- Carries one filled microplate inside a swinging centrifuge holder, and locates the plate's width.
- Datum: the face on which the plate stands, at its centre.
- Plate: 127.76 × 85.48 mm, each ± 0.5, with a base flange 2.41 mm high; up to 44 mm tall. It stands on its rim, and fingers must reach its sides near the ends.
- Cradle below: a bed 52 mm wide across the middle, its height set to suit this part. End ledges stand 128.5 mm apart with 2 mm root radii. Two M4 tapped holes lie on the long centreline, 44 mm either side of centre.
- The cradle flexes at speed.
- Load: 2.6 kN from the plate at 3,000 rpm, plus this part's own pull at 1,100 × g; 1.44 times both at overspeed.
- Swing axis: 25 mm above the datum, along the plate's length. Nothing may lie over 57 mm from it.
- Detergent, ethanol, steam at 121 °C.
- 800 needed yearly; no special dies.

The plate's long rims stand up to 17 mm outside the bed, so the floor works as two cantilevers. With the tray's own pull they see about 29 N·m at the bed's edge. A 4 mm floor, 128 mm long, then carries 86 MPa. Bent 3 mm sheet in a soft alloy would yield at overspeed, so I mill 7075-T6. Plain 100 × 50 × 8 channel is close to the shape and needs no die. Bare, this alloy would pit in detergent and steam, so the milled tray is anodised black and sealed.

Ledges 4 mm high and 86.3 mm apart locate the plate's base, and 30° ramps lead down to them. The flanges are thinned to 2 mm, since they pull at the cantilevers' ends. They rise 40 mm to guide the plate and slope from full length to 54 mm at the top, which bares the plate's ends for fingers.

Counterbores sink M4 button heads below the plate, and 4.5 mm holes let the cradle flex without shearing them. The lower ends are bevelled 2 mm to clear the root radii.

The model, in OpenSCAD:

```openscad
// Tray. A channel with mitred flanges; the top of its floor is at z = 0.

$fn = 96;

NEST_W = 86.3;
LEDGE_H = 4;
LEDGE_R = 0.5;
RAMP_ANGLE = 30;
TRAY_L = 128;
TRAY_W = 94;
TRAY_R = 5;
TRAY_T = 4;
FLANGE_T = 2;
FLANGE_L = 54;
FLANGE_H = 40;
MITRE_H = 2;
TRAY_RAMP_H = LEDGE_H + ((TRAY_W - NEST_W) / 2 - FLANGE_T) / tan(RAMP_ANGLE);
SCREW_Y = 44;
SCREW_HOLE = 4.5;       // the play lets the cradle flex without shearing the screws
RECESS_D = 8.2;
RECESS_DEPTH = 2.4;
ROOT_R = 2;

outer = TRAY_W / 2;
inner = TRAY_W / 2 - FLANGE_T;
ledge = NEST_W / 2;
end = TRAY_L / 2;
top = FLANGE_L / 2;
eps = 0.01;

// points of a quarter arc about c, from angle a to angle b
function arc(c, r, a, b) =
    let (n = $fn / 4)
    [for (i = [0 : n]) let (t = a + (b - a) * i / n) c + r * [cos(t), sin(t)]];

module both_sides() {
    children();
    mirror([1, 0]) children();
}

module section() {
    both_sides()
        polygon(concat(
            [[0, -TRAY_T]],
            arc([outer - TRAY_R, TRAY_R - TRAY_T], TRAY_R, -90, 0),
            [[outer, FLANGE_H], [inner, FLANGE_H], [inner, TRAY_RAMP_H], [ledge, LEDGE_H]],
            arc([ledge - LEDGE_R, LEDGE_R], LEDGE_R, 0, -90),
            [[0, 0]]
        ));
}

// the ends are bevelled below to clear the root radii of the cradle's end ledges
module side() {
    both_sides()
        polygon([
            [0, -TRAY_T], [end - ROOT_R, -TRAY_T], [end, ROOT_R - TRAY_T], [end, MITRE_H],
            [top, FLANGE_H], [0, FLANGE_H]
        ]);
}

module screw_hole() {
    translate([0, 0, -TRAY_T - eps])
        cylinder(d = SCREW_HOLE, h = TRAY_T + 2 * eps);
    translate([0, 0, -RECESS_DEPTH])
        cylinder(d = RECESS_D, h = RECESS_DEPTH + eps);
}

module tray() {
    difference() {
        intersection() {
            rotate([90, 0, 0])
                linear_extrude(height = 2 * TRAY_L, center = true) section();
            rotate([90, 0, 90])
                linear_extrude(height = 2 * TRAY_W, center = true) side();
        }
        for (y = [SCREW_Y, -SCREW_Y])
            translate([0, y, 0]) screw_hole();
    }
}

tray();
```
